A stepper turns the cross shaft of a wafer flipper by a short toothed belt. Its bracket stands on the base plate. Origin: on that plate, below the motor's shaft, in the motor's mounting face; x across, y up, z toward the belt, in mm.

- Motor: 42.3 square, axis at y 27.3, pilot 22 × 2, M3 threads on a 31 square.
- Cross shaft: 8 in diameter, at x −26, y 57. Nominal belt centres are 39.5; we need about 0.5 either way to tension the belt.
- Pulleys: hubs begin at z 9, the belt's middle is at z 20.5.
- Base plate: holes for M4 screws from below at x ±8, z 4, standing 7 out of the plate.
- An air hose passes on the cross shaft's side at y 33 and must be kept off the belt by a saddle with an M3 screw.

At its full 0.26 N m the motor pulls the belt with 41 N. 5 to 40 °C. We build 40 flippers a year.

Thickness is caught between two neighbours. The pulleys' hubs begin 9 mm from the motor's face, and the lower edge has to hold M4 threads. At 8 mm the plate clears the hubs by 1 mm and keeps 2 mm of metal on either side of each thread. So a plain plate on edge does the job, milled from 6061.

Strength is ample. The belt's 41 N at 20.5 mm make 0.84 N m; beside the pilot's opening 21.9 mm of width remain, and 840 / (21.9 × 8² / 6) = 3.6 MPa.

Pilot and screw holes are upright slots with 1.5 mm of travel. The cross shaft lies obliquely above, so 0.75 mm of height changes the belt's centres by 0.75 × 29.7 / 39.5 = 0.56 mm. The pilot's slot is only 0.1 mm wider than the pilot and guides the motor as it slides.

The plate is 44 mm wide and 50 mm high, just over the motor's own square, and its corner passes the cross shaft with 4 mm to spare. An M3 thread in that edge takes the hose's saddle.

The model, in build123d:

```python
"""Motor bracket. The motor's face lies on z = 0; the slots tension its belt."""

import math
from collections import namedtuple
from build123d import *

Stepper = namedtuple("Stepper", "side holes corner front shaft lead")  # hole pitch, corner and thread depth, front cap, shaft's length, a lead's diameter
PITCH = {2: 0.4, 2.5: 0.45, 3: 0.5, 4: 0.7, 5: 0.8, 6: 1}
CLEAR = {2: 2.4, 2.5: 2.9, 3: 3.4, 4: 4.5, 5: 5.5, 6: 6.6, 8: 9}
NEMA17 = Stepper(42.3, 31, 4.5, 8, 24, 1.2)
MOTOR_PILOT = 22
BASE_T = 16
BRACKET_T = 8
SHAFT_Z = 73
FLIP_MOTOR_Y = 26
MOTOR_CENTRES = 39.5
FLIP_MOTOR_Z = SHAFT_Z - math.sqrt(MOTOR_CENTRES**2 - FLIP_MOTOR_Y**2)
MOTOR_BRACKET_W, MOTOR_BRACKET_H, MOTOR_BRACKET_BOLTS, MOTOR_TIE = 44, 50, (-8, 8), 33
TENSION = 1.5  # length of a motor's slots
X = Vector(1, 0, 0)
Y = Vector(0, 1, 0)


def facing(way, *points):
    """Places on a face that looks that way."""
    return [Plane(point, z_dir=way).location for point in points]


def tapped(size, depth):
    """A blind thread, with its core hole two pitches deeper."""
    Hole(size / 2, depth)
    Hole((size - PITCH[size]) / 2, depth + 2 * PITCH[size])


axis = FLIP_MOTOR_Z - BASE_T
with BuildPart() as bracket:
    Box(MOTOR_BRACKET_W, MOTOR_BRACKET_H, BRACKET_T, align=(Align.CENTER, Align.MIN, Align.MIN))
    with BuildSketch():
        with Locations((0, axis)):
            SlotCenterToCenter(TENSION, MOTOR_PILOT + 0.1, rotation=90)
            with GridLocations(NEMA17.holes, NEMA17.holes, 2, 2):
                SlotCenterToCenter(TENSION, CLEAR[3], rotation=90)
    extrude(amount=BRACKET_T, mode=Mode.SUBTRACT)
    with Locations(*facing(-Y, *[(x, 0, BRACKET_T / 2) for x in MOTOR_BRACKET_BOLTS])):
        tapped(4, 8.5)
    with Locations(*facing(-X, (-MOTOR_BRACKET_W / 2, MOTOR_TIE, BRACKET_T / 2))):
        tapped(3, 7)  # a saddle keeps the hose off the belt

result = bracket.part
```
